- Two of these are needed a year, to lift the after half of an underwater survey vehicle and keep it upright.
- Net lift in seawater: at least 3.3 kg, placed as high as the room allows.
- Below it lies a hull tube, 219.1 mm across, with its axis lengthwise at height 127. The block rests on this tube.
- Side plates stand 114 mm to each side of the centre line.
- Lengthwise, from the bow face: a 25 mm cross bar ends at 423.5; the next block begins at 524. That block is screwed to the frame and can hold this one.
- Height limit 420 mm. Nothing below 190 mm between hull and side plates.
- Pressure: 2.7 bar of seawater. It must lift out upward for service.

Lift is volume times the difference in density, so I fill the space between bar and neighbour with rigid closed-cell polyurethane of 100 kg/m³, milled from a slab.

- The block is 95 mm long, which leaves 5.5 mm to the cross bar.
- It is 227.4 mm wide, with 0.3 mm to each side plate, so that it lifts out upward.
- It runs from height 195 to 401. An arc of the tube's own radius is cut from its underside, so it sits on the hull without a bracket.
- The section is about 41,900 mm², which gives 4.0 litres and 4.0 × (1.025 − 0.1) = 3.7 kg of lift.
- It has no screw holes. It is glued to the next block, which carries the screws, and both come out together.
- The two upper edges along the sides are rounded to 6 mm, since sharp foam edges chip. The two across the block are drawn sharp, and must be broken with sandpaper.

The model, in build123d:

```python
"""Aft foam. x is crosswise from the centre line, y is the height, and z runs forward from the after face, which lies 524 from the bow face."""

import math
from typing import NamedTuple
from build123d import *

INNER = 114
END_TOP = 312
LEAD_IN = 0.5
FOAM_BOTTOM, FOAM_SCREW_Y, FOAM_SCREW_Z = 195, (112, 532), 254
FOAM = {"bow": (26, 78, 313), "fore": (104, 78, 313), "aft": (429, 95, 401), "stern": (524, 72, 380)}  # front face, thickness, top
HULL_Z = 127
HULL_D = 219.1
DOWN, UP = (0, 0, -1), (0, 0, 1)


class Bulge(NamedTuple):
    """Between two corners of an outline: an arc of this radius, which bulges to the right."""
    radius: float


def outline(corners, plane=Plane.XY):
    """A face through corners (x, y). A third number rounds that corner, or chamfers it if negative."""
    points = [c for c in corners if not isinstance(c, Bulge)]
    bulges = {sum(not isinstance(c, Bulge) for c in corners[:k]) - 1: b.radius for k, b in enumerate(corners) if isinstance(b, Bulge)}
    edges, ends = [], []
    for k, corner in enumerate(points):
        p, size = Vector(*corner[:2]), corner[2] if len(corner) > 2 else 0
        u, v = ((Vector(*points[n % len(points)][:2]) - p).normalized() for n in (k - 1, k + 1))
        half = math.radians(u.get_angle(v)) / 2
        back = size / math.tan(half) if size > 0 else -size
        ends.append((p + u * back, p + v * back))
        if size > 0:
            edges.append(Edge.make_three_point_arc(ends[k][0], p + (u + v).normalized() * (size / math.sin(half) - size), ends[k][1]))
        elif size < 0:
            edges.append(Edge.make_line(*ends[k]))
    for k in range(len(points)):
        a, b = ends[k][1], ends[(k + 1) % len(points)][0]
        if k in bulges:
            rise = math.copysign(abs(bulges[k]) - math.sqrt(max(bulges[k] ** 2 - (b - a).length ** 2 / 4, 0)), bulges[k])
            edges.append(Edge.make_three_point_arc(a, (a + b) / 2 + (b - a).normalized().cross(Vector(UP)) * rise, b))
        elif (b - a).length > 1e-6:
            edges.append(Edge.make_line(a, b))
    face = Face(Wire(edges))
    return plane * (face if face.normal_at().Z > 0 else -face)


def section(profile):
    """The half section (radius, z) of a round piece."""
    return outline(profile, Plane.XZ)


class Bore(NamedTuple):
    """A hole that enters at a point. depth: of its full diameter, or of its thread; sink: the diameter of a countersink or chamfer; seat: a counterbore (diameter, depth)."""
    at: tuple
    d: float
    depth: float
    along: tuple = DOWN
    blind: bool = False
    pitch: float = 0
    sink: float = 0
    seat: tuple = ()
    floor: bool = False  # it ends in a flat floor

    @property
    def mouth(self):
        return self.seat[0] if self.seat else self.d

    def led_in(self, size=LEAD_IN):
        return self._replace(sink=self.mouth + 2 * size)

    @property
    def drill(self):
        return round((self.d - self.pitch) * 20) / 20

    @property
    def drilled(self):
        return self.depth + 2 * self.pitch * self.blind


def holes(bores):
    """The solids that these holes take away."""
    cutters = []
    for b in bores:
        mouth = [(b.sink / 2, 0), (b.mouth / 2, (b.sink - b.mouth) / 2)] if b.sink else [(b.mouth / 2, 0)]
        mouth += [(b.mouth / 2, b.seat[1]), (b.d / 2, b.seat[1])] if b.seat else []
        core = [(b.drill / 2, b.depth), (b.drill / 2, b.drilled)] if b.pitch and b.blind else []
        wall = [(0, -1), (mouth[0][0], -1), *mouth, (b.d / 2, b.depth), *core, (0, b.drilled + 0.3 * b.drill * b.blind)]
        cutters.append(Solid.revolve(section(wall), 360, Axis.Z).moved(Plane(b.at, z_dir=b.along).location))
    return cutters


def foam_sketch(block):
    half, top, edge = INNER - 0.3, FOAM[block][2], 6 if FOAM[block][2] > END_TOP + 1 else 1
    with BuildSketch() as sketch:
        add(outline([(-half, FOAM_BOTTOM), (half, FOAM_BOTTOM), (half, top, edge), (-half, top, edge)]))
        with Locations((0, HULL_Z)):  # it rides on the hull
            Circle(HULL_D / 2, mode=Mode.SUBTRACT)
    return sketch.face()


def foam_holes(block):
    start, thick, _ = FOAM[block]
    return [Bore((s * (INNER - 0.3), FOAM_SCREW_Z, start + thick - y), 5.5, 28, (-s, 0, 0), True) for y in FOAM_SCREW_Y if start < y < start + thick
            for s in (-1, 1)]


block = "aft"

with BuildPart() as foam:
    extrude(foam_sketch(block), FOAM[block][1])
    if foam_holes(block):
        add(holes(foam_holes(block)), mode=Mode.SUBTRACT)

result = foam.part
```
